The lower side panels of a machine cabinet are 2 mm sheet, held only at the posts near their ends. Feet and pallets knock them, so something must back up each panel's lower edge.

Requirements, with heights over the floor:
- The panel's inner face is 403 from the cabinet's centre line, and its lower edge is at 222.
- Below it runs a steel frame tube, its top at 220 and its outer face 405 from the centre line. Its corners are rounded by 7.
- The posts stand 920 apart, face to face.
- Two nuts stand 2 mm in from the panel's inner face, 7.9 across, 30 to each side of the middle and 231.5 high. They must stay clear.
- Take a knock as 500 N, spread over 100 mm of length.
- Stay under 50 high and 20 thick.
- 300 a year, two in each cabinet.

A flat bar on edge does this: it stands on the frame tube between the posts. It is 900 long. At the full 920 it would have no gap at its ends, so posts welded slightly close, or the weld beads at their feet, would keep it out. The 10 mm at each end clear a bead of 5 mm. I cut it from 10 mm S235 plate by laser, because the notches then come in the same cut, and the steel can be welded to the tube.

It is 30 high, so it reaches from 220 to 250 and backs the lowest 28 mm of the panel. A 500 N knock at its top edge bends it about its foot, where two notches leave 72 of the 100 mm: 500 × 30 / (72 × 10² / 6) = 13 MPa.

The tube's rounded corner leaves only the inner 5 mm of the bar's foot on the flat, and a gap of 2 mm under its outer edge. So the bar is welded along both sides, and the outer bead fills that gap but stays below the panel's edge at 222. Runs of 30 mm in every 100 will do: the outer bead holds 500 × 30 / 10 = 1500 N on 30 × 2 mm, or 25 MPa.

The two nuts would hold the panel off the bar. Each gets a notch from below, 14 wide and 18 deep. That leaves 3 mm beside the nut and 2.5 above it, enough for weld scatter. The notches stop 12 mm short of the top, so the upper edge stays whole.

CAD program (build123d, mm):

```python
"""Bar behind a side panel's lower edge. Two notches clear the panel's nuts.

x runs along the bar from its middle, y up from its mid-height (235 over the floor), z into the cabinet from the panel's inner face.
"""

from build123d import *

POST = (40, 60, 5)
POST_Y = 490
POST_GAP = 10  # at each end, for the weld bead at the post's foot
LEDGE = (2 * POST_Y - POST[1] - 2 * POST_GAP, 30, 10)
BRACKET = (90, 155, 55, 4)
FLIP = Rot(180, 0, 0)


def spots(points, z=0, down=False):
    return [Pos(x, y, z) * (FLIP if down else Location()) for x, y in points]


def corners(x, y, centre=(0, 0)):
    return [(centre[0] + a * x, centre[1] + b * y) for a in (-1, 1) for b in (-1, 1)]


def block(x, y, z0, z1, radius=0, mode=Mode.ADD, at=Location()):
    with BuildSketch(Plane(at * Pos(0, 0, z0))) as sketch:
        RectangleRounded(x, y, radius) if radius else Rectangle(x, y)
    extrude(sketch.sketch, z1 - z0, mode=mode)


def bracket_screws(z):
    return spots(corners(30, BRACKET[1] / 2 + 13), z)


long, high, t = LEDGE
with BuildPart() as ledge:
    block(long, high, 0, t, 1)
    for nut in bracket_screws(0)[::2]:
        block(14, high + 6, 0, t, 4, Mode.SUBTRACT, Pos(nut.position.X, -high / 2, 0))

result = ledge.part
```
